A laser scanner looks forward through a 124 × 88 mm opening in a sweeper's curved plastic nose, and this housing holds it behind that opening. The scanner's body is 70 × 52 mm, it is 24 mm deep to its 32 mm window, and its lead leaves through a 14 mm stem at the back. It is bedded in sealant on the housing's floor. From the window's edge it must see 50° to each side and 35° up and down, yet the window has to lie at least 25 mm behind the skin, safe from branches. The skin is 4 mm thick, bends back by about 3.5 mm at the housing's top edge, and can't take screws from outside. About 90 mm is free behind it. Rain gets in; 200 a year.

A rim that fits a doubly curved skin is hard to bend or mill, and 200 a year don't pay for a mould. So it is printed in PA12 and painted.

The pocket is 56 mm deep, which puts the window 32 mm behind the skin. From the window's edge the view is then atan(46/32) = 55° sideways and atan(28/32) = 41° up and down. A deeper pocket would soon cut into the view.

The inside matches the 124 × 88 mm opening, so there is no ledge to catch dirt. Walls and floor are 3 mm thick. A 13 mm wide rim surrounds the mouth, and its front face follows the inside of the skin for bonding from behind. Its back is flat, so it is about 10 mm thick at the bottom and 6 mm at the top, where the nose curves away. The hole in the floor is 15 mm for the 14 mm stem. Print can take 0.3 mm off its diameter and paint 0.2 mm, so a 14 mm hole could end up 0.5 mm too tight, and a 14.5 mm one without play. This one keeps at least 0.5 mm, and the scanner's sealant fills the gap.

The model, in CadQuery:

```python
"""Laser pocket. Its origin is on the skin's outer face, in the middle of the opening; z points forward out of the nose, and y up."""

import math
import cadquery as cq

WALL = 4
DECK_Z = 987
NOSE_R, CROWN_R = 260, 4400
LASER_Z = 712
LASER_SIZE = (124, 88)


def crown(y, inset):
    """How far the face that lies inset under the skin is behind the origin at y."""
    return CROWN_R - math.sqrt((CROWN_R - inset) ** 2 - y ** 2)


def rounded_block(width, high, r, bottom, top):
    """An upright block with rounded corners, from bottom to top."""
    return (
        cq.Workplane("XY", origin=(0, 0, bottom))
        .box(width, high, top - bottom, centered=(True, True, False))
        .edges("|Z")
        .fillet(r)
    )


def nose(inset):
    """The nose around the pocket, inset under the skin: upright below the bend, and rounded back above it."""
    bend_y = DECK_Z - NOSE_R - LASER_Z
    band, half = 90, 80
    upright = (
        cq.Workplane("XZ", origin=(0, bend_y, 0))
        .moveTo(-half, -band)
        .lineTo(-half, -crown(half, inset))
        .threePointArc((0, -inset), (half, -crown(half, inset)))
        .lineTo(half, -band)
        .close()
        .extrude(90)
    )
    return upright.faces(">Y").wires().toPending().revolve(90, (0, -NOSE_R), (-1, -NOSE_R))


POCKET_DEEP = 56

width, high = LASER_SIZE
pocket = (
    rounded_block(width + 26, high + 26, 10, -14, 2)
    .intersect(nose(WALL))
    .union(rounded_block(width + 6, high + 6, 9, -POCKET_DEEP - 3, -12))
    .cut(rounded_block(width, high, 6, -POCKET_DEEP, 2))
)
# for the scanner's 14 mm stem, with room for print and paint
stem = cq.Workplane("XY", origin=(0, 0, -POCKET_DEEP)).circle(15 / 2).extrude(5, both=True)

result = pocket.cut(stem)
```
